A helicopter's tail tube is steadied by one slim strut on each side. Each runs between two ball joints whose centres lie 710 mm apart; the joints and their end fittings take up 18 mm at each end. Tail thrust bends the tube sideways. With all joints taken as rigid, that puts about 165 N into each strut at the drive's rated torque, pushing on one side and pulling on the other. Short peaks reach about 210 N. The strut may bow elastically then, because the tube can carry the tail alone. Rain and spray reach it, and 300 are used a year.

Ball joints at both ends mean the strut sees only push and pull, so buckling sets its size. I take 6061 tube, 8 mm outside with a 1 mm wall. Its second moment of area is 137 mm⁴, and over 710 mm it buckles at π² × 69,000 × 137 / 710² = 185 N.

That holds the 165 N of rated torque with little to spare. It does not hold the 210 N peak, where the strut bows and springs back, as the brief allows. I accept this to keep weight off the tail.

Nothing else needs shaping. The tube is sawn square to 673.7 mm, which is 0.2 mm less than the space between the fittings, so that both can seat. It has no holes or flattened ends to weaken the thin wall.

The model, in FreeCAD:

```python
"""Brace."""

import FreeCAD as App
import Part
from FreeCAD import Vector

BOTH = (-1, 1)  # port, starboard
SHEET = 2
FRAME_W = 70
RAIL_X = FRAME_W / 2 + 2 * SHEET
REAR_SPACER = (-269, 348)
BALL_W = 9
ROD_START = 14
TUBE_Z = 430
BRACE_COLLAR_Y, BRACE_LUG_X, BRACE_LUG_DROP, BRACE_D, BRACE_WALL = -975, 29, 8, 8, 1


def ring(bore, outside, length):
    return Part.makeCylinder(outside / 2, length).cut(Part.makeCylinder(bore / 2, length))


BRACE_FEET = [Vector(side * (RAIL_X + BALL_W / 2), *REAR_SPACER) for side in BOTH]
BRACE_HEADS = [Vector(side * (BRACE_LUG_X + BALL_W / 2), BRACE_COLLAR_Y, TUBE_Z - BRACE_LUG_DROP) for side in BOTH]
BRACE_COLLAR_L = 4
BRACE_TUBE_L = round((BRACE_HEADS[0] - BRACE_FEET[0]).Length - 2 * (ROD_START + BRACE_COLLAR_L), 1) - 0.2
d = BRACE_D
wall = BRACE_WALL
length = BRACE_TUBE_L

result = ring(d - 2 * wall, d, length)
Part.show(result)
```
